- Job: close the front of a servomotor and hold the outer ring of its front bearing against forward thrust of 110 N.
- Datum: the floor of the flange's recess. The recess is 46 mm across and 3 mm deep.
- A shim, 30 to 34.8 mm across and 0.25 mm thick, lies between the datum plane and the bearing's outer ring.
- The bearing's inner ring, 21.4 mm outside, turns at up to 5,000 rpm on a 15 mm shaft. A press tool must reach it from the front after assembly.
- Four M3 countersunk screws with 6 mm heads, on a 42 mm circle at 45°, may not stand out of the recess.
- A later version adds a 15 x 25 x 5 mm oil seal here.
- The customer's bore leaves 6 mm ahead of the datum.
- Damp, dusty air, up to 85 °C. 20,000 a year.

Everything but the screw holes is round, and the middle is open, so I turn the cap from 6061 tube. Tube wastes less than bar, and a jig places the four holes.

The bore is 25 mm. It is the oil seal's seat, and it also leaves the 21.4 mm inner ring open to the press tool. A boss, 30 mm across, lengthens this bore to 5.5 mm, enough for the 5 mm seal and still inside the customer's 6 mm. A sharp front edge would cut the seal's rubber on its way in, so the bore opens with a lead-in 0.7 mm long at 20°, which leaves 4.8 mm of straight seat. The bore is held to 25 H8, so that the seal sits tight in it.

The rim is 45.95 mm across, for an easy fit in the recess, and 3 mm thick, so it ends level with it. Its flat rear face presses on the shim.

The countersinks are 6.2 mm wide, which sinks the 6 mm heads by 0.1 mm. On a 42 mm circle they break out through the rim, so the flange must be relieved there and the heads bear on the cap alone.

The part in build123d (millimetres):

```python
"""Bearing cap. Its seat lies at z = 0, the boss points to the front."""

from build123d import *

M3_CLEAR = 3.4
LEAD_IN = 0.4
COLLAR_H = 3
COLLAR_EDGE = 0.3
CAP_D = 45.95
CAP_BOSS_D = 30
CAP_BOSS_H = 2.5
CAP_BOSS_EDGE = 0.6
CAP_BORE = 25  # H8, the seat of a later oil seal; left open until then
CAP_BORE_LEAD_L, CAP_BORE_LEAD_W = 0.7, 0.255  # lead-in for the seal's rubber, at 20 degrees
CAP_SCREW_CIRCLE = 42
CAP_SINK_D = 6.2


def half_section(*points):
    """A section of (radius, z) points, to be revolved about z."""
    with BuildSketch(Plane.XZ) as section:
        Polygon(*points, align=None)
    return section.sketch


rim, boss, bore, top = CAP_D / 2, CAP_BOSS_D / 2, CAP_BORE / 2, -COLLAR_H - CAP_BOSS_H
with BuildPart() as cap:
    revolve(half_section((bore, 0), (rim - LEAD_IN, 0), (rim, -LEAD_IN), (rim, COLLAR_EDGE - COLLAR_H), (rim - COLLAR_EDGE, -COLLAR_H), (boss, -COLLAR_H),
                         (boss, top + CAP_BOSS_EDGE), (boss - CAP_BOSS_EDGE, top), (bore + CAP_BORE_LEAD_W, top), (bore, top + CAP_BORE_LEAD_L)), Axis.Z)
    with Locations(Plane(origin=(0, 0, -COLLAR_H), z_dir=(0, 0, -1))):
        with PolarLocations(CAP_SCREW_CIRCLE / 2, 4, 45):
            CounterSinkHole(M3_CLEAR / 2, CAP_SINK_D / 2, counter_sink_angle=90)

result = cap.part
```
